A battery toy carries two AA cells, 23 g each, in a bay in its back, and this part closes the bay so that only a screwdriver opens it. Measured from the screw's axis on the flat rim, the opening runs from 4.1 to 34.9 mm up and 28.3 mm to either side; the rim is flat to 30.7 mm on either side. A bridge stands across the top from 37.1 mm. It has two slots, 12 mm either side of centre, 7.6 mm wide, open from the rim to 1.7 mm above it and reaching up to 39.2 mm. The rim ends at 37.0 mm there, and behind its edge the slots are open inward too, so that a tab can enter tilted. The tapping screw is 2.6 × 8 mm with a head 5 mm wide and 2.2 mm high. Its shank is waisted to 1.9 mm for 2.2 mm under the head, and a 5 × 0.5 mm washer snaps onto the waist to keep the screw with the door. It must hold the cells in a fall. 100,000 a year.

One screw has to hold the whole door, so the far edge hooks in. Two tabs, 7 mm wide, reach 1.9 mm into the slots, and the screw clamps the opposite edge. The plate is moulded in ABS, 1.6 mm thick to slip under the 1.7 mm slots. At 61 × 34.8 mm it overlaps the opening by 2.0 to 2.2 mm all round, so a push from outside can't drive it into the bay. Cells thrown against it from inside press on the screw and the tabs.

The screw sits outside the opening, so the plate grows a round ear of 4 mm radius there. A recess of 5.2 × 0.5 mm in the inner face takes the washer flush with the rim. That leaves 1.1 mm of plastic between washer and head, and with the washer 1.6 mm of the 2.2 mm waist is filled, so the screw turns freely but can't fall out. A collar 2.2 mm high surrounds the head. Three ribs, 0.6 mm high, give a thumb some grip.

The model, in build123d:

```python
"""Cell door. Y runs up; the screw's axis meets the rim at (0, 194.5, -30.2). The door is drawn toward +Z and mirrored at the end, so its outside faces -Z."""

import math
from functools import cache
from build123d import *

WALL, RIB, DRAFT, RIB_DRAFT = 1.6, 1.2, 1.0, 0.6
REACH = 40
PLAY = 0.1
PILOT_D = 2.1
CLEAR_D = 2.9
BOSS_D = 5.2
WELL_D = 5.5
PILOT_DEPTH = 12
CELL_PITCH = 15.2
BAY_Z = 214
BAY_RIM = 30.2
BAY_HALF = 28.1
BAY = (-BAY_HALF, BAY_HALF, BAY_Z - CELL_PITCH, BAY_Z + CELL_PITCH)
DOOR_SCREW, DOOR_TABS, DOOR_TAB_W, DOOR_LIP = (0, 194.5), (-12, 12), 7, BAY[3] + WALL + 0.7
KEEPER_D = 5
KEEPER_T = 0.5


def tan(degrees):
    return math.tan(math.radians(degrees))


def box(x0, x1, y0, y1):
    return [(x0, y0), (x1, y0), (x1, y1), (x0, y1)]


def grown(outline, by):
    """The polygon with every side moved outward."""
    sides = [Vector(b) - Vector(a) for a, b in zip(outline, outline[1:] + outline[:1])]
    turn = math.copysign(1, sum(Vector(p).cross(s).Z for p, s in zip(outline, sides)))
    normals = [Vector(s.Y, -s.X).normalized() * turn for s in sides]
    return [tuple(Vector(p) + (m + n) * (by / (1 + m.dot(n))))[:2] for p, m, n in zip(outline, normals[-1:] + normals, normals)]


def stroke(path, width):
    """The outline of a line of that width along the path."""
    ways = [(Vector(b) - Vector(a)).normalized() for a, b in zip(path, path[1:])]
    normals = [Vector(w.Y, -w.X) for w in ways]
    steps = [(m + n) * (width / 2 / (1 + m.dot(n))) for m, n in zip(normals[:1] + normals, normals + normals[-1:])]
    return [tuple(Vector(p) + s)[:2] for p, s in zip(path, steps)] + [tuple(Vector(p) - s)[:2] for p, s in zip(path, steps)][::-1]


def prism(outline, z0, z1, draft=DRAFT, on=Plane.XY):
    """The outline at z0, drawn to z1 and narrowing by the draft."""
    near, far = ([(*p, z) for p in ring] for ring, z in ((outline, z0), (grown(outline, -abs(z1 - z0) * tan(draft)), z1)))
    walls = [[near[k - 1], near[k], far[k], far[k - 1]] for k in range(len(near))]
    return on * Solid(Shell([Face(Wire.make_polygon(corners)) for corners in (near, far, *walls)]))


def turned(profile, on=Plane.XY):
    """The (radius, height) profile revolved about the plane's normal."""
    with BuildPart() as body:
        with BuildSketch(Plane.XZ):
            Polygon(*profile, align=None)
        revolve(axis=Axis.Z)
    return on * body.solid()


def peg(at, d, z0, z1, draft=0.0, on=Plane.XY):
    """A round of diameter d at z0, drawn to z1 and narrowing by the draft."""
    return turned([(0, z0), (d / 2, z0), (d / 2 - abs(z1 - z0) * tan(draft), z1), (0, z1)], on * Pos(*at))


def rib(path, z0, z1=REACH, thick=RIB):
    """A rib whose free edge is at z0; it thickens toward the wall."""
    return prism(stroke(path, thick), z0, z1, -RIB_DRAFT)


def tube(at, d, bore, z0, z1=REACH):
    """A drafted boss whose free end is at z0. A screw's pilot hole ends before its pin gets too slender."""
    length = abs(z1 - z0)
    depth = min(length, PILOT_DEPTH) if (d, bore) == (BOSS_D, PILOT_D) else length
    floor, slope = z0 + math.copysign(depth, z1 - z0), tan(RIB_DRAFT)
    end = [(0, z1), (0, floor)] * (depth < length)
    return turned([(bore / 2, z0), (d / 2, z0), (d / 2 + length * slope, z1), *end, (bore / 2 - depth * slope, floor)], Plane.XY * Pos(*at))


@cache
def make_cell_door():
    x, top = BAY_HALF + 2.4, DOOR_LIP - 0.1
    with BuildPart() as door:
        with BuildSketch(Plane.XY.offset(BAY_RIM)):
            Polygon(*box(-x, x, BAY[2] - 2.2, top), align=None)
            fillet(vertices(), 1.5)
            with Locations(DOOR_SCREW):
                Circle(4)
            with Locations([(at, top) for at in DOOR_TABS]):
                Rectangle(DOOR_TAB_W, 4.2)
        extrude(amount=WALL)
        add(tube(DOOR_SCREW, 7.6, WELL_D, BAY_RIM + WALL + 2.2, BAY_RIM + 1))
        add([rib([(-8, z), (8, z)], BAY_RIM + WALL + 0.6, BAY_RIM + 1) for z in (203, 206, 209)])
        add([peg(DOOR_SCREW, CLEAR_D, 20, REACH), peg(DOOR_SCREW, KEEPER_D + 2 * PLAY, 20, BAY_RIM + KEEPER_T)], mode=Mode.SUBTRACT)
        mirror(about=Plane.XY, mode=Mode.REPLACE)
    return door.part


result = make_cell_door()
```
